Each pair of wheels on a light toy car shares one rotating axle. Measure from the car's centre plane.

1. It turns in two wooden bearings with 2.5 mm holes. Their full bore runs from 10.8 to 19.2 mm on each side.
2. A plastic wheel is pushed on each end by hand and must stay on by its fit alone. The wheel's bore is 1.895 to 1.96 mm over its last 3 mm and ends blind at 39 mm.
3. The floor pushes up on each wheel with 22 N at worst, 29.5 mm out. The axle must not stay bent.
4. It may not rust in a classroom cupboard or scratch fingers.

Yearly need: 100,000.

Bending decides the material. The floor's push acts 10.3 mm outboard of the bearing's edge, so a 2 mm rod sees 22 × 10.3 / 0.785 = 290 MPa. Drawn mild steel wire yields at about 400 MPa, which leaves little for a knock. C45 wire hardened to 30 HRC yields at about 700 MPa.

The rod is 78 mm long, so it bottoms in both wheels and sets their spacing without a gauge. Its diameter is held to 1.975 to 2.025 mm before plating. In the wheel's bore that is tight at every combination of limits, by 0.015 mm at least, and the nickel adds a little. The nickel also keeps off rust.

Both ends have a 0.3 mm chamfer, which brings the tip down to 1.4 mm so that it finds the bore and doesn't scratch. Cutting from drawn wire and chamfering in a header's die suits 100,000 plain rods a year. There are no knurls or grooves.

The model, in CadQuery:

```python
"""Axle."""

import cadquery as cq

AXLE_D = 2  # standard toy axle
AXLE_L = 78
AXLE_CHAMFER = 0.3

result = (
    cq.Workplane("XY")
    .circle(AXLE_D / 2)
    .extrude(AXLE_L / 2, both=True)
    .faces("<Z or >Z")
    .edges()
    .chamfer(AXLE_CHAMFER)
)
```
